Input shaft of a 15:1 worm gearbox, driven directly by the motor's shaft. Positions are along its axis from the wheel's axis, positive toward the motor.

- Wheel: bronze, 30 teeth, axial module 3.25, 20° flanks, right hand, pitch Ø97.5; its axis is 62.5 away at 90°.
- Motor shaft: Ø24 x 50 with a key 8 wide, tip at +52, entering from +102.
- Front bearing: tapered roller, bore 40, width 19, inner ring's back at +67.5.
- Rear bearing: tapered roller, bore 25, width 15, inner ring's back at -42.
- Seal lip: Ø40 at +93. Oil must not reach the motor.
- Loads: 10.2 Nm at 1,400 rpm, either way; from the wheel 2.56 kN along the axis, 0.74 kN across and about 1 kN pushing away.
- It slides on the bronze at 2.1 m/s in oil.
- Yearly need: 10,000.

A ratio of 15 with 30 wheel teeth needs two starts, so the lead is 20.42. The centre distance leaves a pitch diameter of 27.5 and a lead angle of 13.3°.

Sliding on bronze calls for a hard, smooth flank. The shaft is turned and threaded from 31CrMoV9 bar and nitrided. With no quench it distorts little, so the flanks only need polishing, while journals and socket are ground.

In the mid-plane, tooth contact ends about 9 from the centre; the thread keeps full height to 15.75. The shanks beside it are Ø19.5, just under the Ø19.7 root, so the threading tool runs out freely. Torsion there is 7 MPa.

The socket is blind, which keeps oil from the motor. A Ø32 relief at its floor gives the keyway tool run-out and leaves 4 of wall.

Collars of Ø47 and Ø31 pass the thrust to the two inner rings.

The part in build123d (millimetres):

```python
"""Worm shaft."""

from math import pi, radians, tan
from build123d import *

CENTRES = 62.5
MODULE = 3.25
STARTS = 2
TEETH = 30
PRESSURE_ANGLE = 20
PITCH = pi * MODULE
LEAD, WHEEL_PITCH_R = STARTS * PITCH, TEETH * MODULE / 2
WORM_PITCH_R = CENTRES - WHEEL_PITCH_R
WORM_TIP_R, WORM_ROOT_R = WORM_PITCH_R + MODULE, WORM_PITCH_R - 1.2 * MODULE
ROOT_WIDTH = PITCH / 2 - 2.4 * MODULE * tan(radians(PRESSURE_ANGLE))
BEARING, REAR_BEARING = (40, 68, 19, 14.5), (25, 47, 15, 11.5)
JOURNAL_R, REAR_JOURNAL_R = BEARING[0] / 2 + 0.009, REAR_BEARING[0] / 2 + 0.008  # m6
CORE_DRAFT = 1
REGISTER_FLOOR = 67.5
NOSE, SOCKET_R, SOCKET_FLOOR, KEY, KEY_DEEP = 101.5, 12, 50, 8, 3.3
COLLAR_R, COLLAR_END, BARREL_END, SHANK_R, SHANK_START, THREAD_END = 23.5, 62, 44, 9.75, 34, 23
CHIP_R, CHIP_WIDE, TAIL, CENTRE_HOLE = 16, 6, 57.5, 3.5
REAR_COLLAR_R, REAR_COLLAR_END, REAR_SHOULDER = 15.5, 39.5, 42


def slope(length, angle=CORE_DRAFT):
    return length * tan(radians(angle))


def section(corners, plane=Plane.XY):
    """A face through corners (u, v) or (u, v, radius)."""
    with BuildSketch(plane) as sketch:
        Polygon(*[c[:2] for c in corners], align=None)
        for u, v, radius in (c for c in corners if len(c) == 3):
            fillet(sketch.vertices().sort_by_distance((u, v, 0))[0], radius)
    return sketch.sketch.face()


def both_ends(corners):
    return corners + [(r, -z, *rest) for r, z, *rest in reversed(corners)]


def turned(corners, mode=Mode.ADD, on=Plane.XY, at=((0, 0),), arc=360):
    """Revolves corners (r, z) about the normal of a plane, at each of the places on it."""
    solid = Solid.revolve(section(corners, Plane.XZ), arc, Axis.Z)
    with Locations(on), Locations(*at):
        add(solid, mode=mode)


def keyway(bore_r, start, end):
    with Locations((0, 0, start)):
        Box(bore_r + KEY_DEEP, KEY, end - start, align=(Align.MIN, Align.CENTER, Align.MIN), mode=Mode.SUBTRACT)


run_in = WORM_TIP_R - SHANK_R
flank = slope(run_in, PRESSURE_ANGLE)
with BuildPart() as groove:  # one turn of one start
    sweep(section(both_ends([(WORM_ROOT_R + run_in, ROOT_WIDTH / 2 + flank), (WORM_ROOT_R, ROOT_WIDTH / 2)]), Plane.XZ),
          Edge.make_helix(LEAD, LEAD, WORM_PITCH_R), is_frenet=True)
with BuildPart() as worm:
    turned([(0, CENTRE_HOLE - TAIL), (slope(CENTRE_HOLE, 30), -TAIL), (REAR_JOURNAL_R - 0.5, -TAIL), (REAR_JOURNAL_R, 0.5 - TAIL),
            (REAR_JOURNAL_R, -REAR_SHOULDER), (REAR_COLLAR_R, -REAR_SHOULDER), (REAR_COLLAR_R, -REAR_COLLAR_END), (SHANK_R, -SHANK_START),
            (SHANK_R, -THREAD_END), (WORM_TIP_R, run_in - THREAD_END), (WORM_TIP_R, THREAD_END - run_in), (SHANK_R, THREAD_END),
            (SHANK_R, SHANK_START), (JOURNAL_R, BARREL_END), (JOURNAL_R, COLLAR_END - 3.5), (COLLAR_R, COLLAR_END), (COLLAR_R, REGISTER_FLOOR),
            (JOURNAL_R, REGISTER_FLOOR), (JOURNAL_R, NOSE - 1), (JOURNAL_R - 0.5, NOSE), (SOCKET_R + 0.5, NOSE), (SOCKET_R, NOSE - 0.5),
            (SOCKET_R, SOCKET_FLOOR + CHIP_WIDE), (CHIP_R, SOCKET_FLOOR + CHIP_WIDE), (CHIP_R, SOCKET_FLOOR), (0, SOCKET_FLOOR)])
    keyway(SOCKET_R, SOCKET_FLOOR, NOSE)
    for start in range(STARTS):
        for turn in (-1.5, -0.5, 0.5):
            add(Pos(0, 0, turn * LEAD) * Rot(0, 0, start * 360 / STARTS) * groove.part, mode=Mode.SUBTRACT)

result = worm.part
```
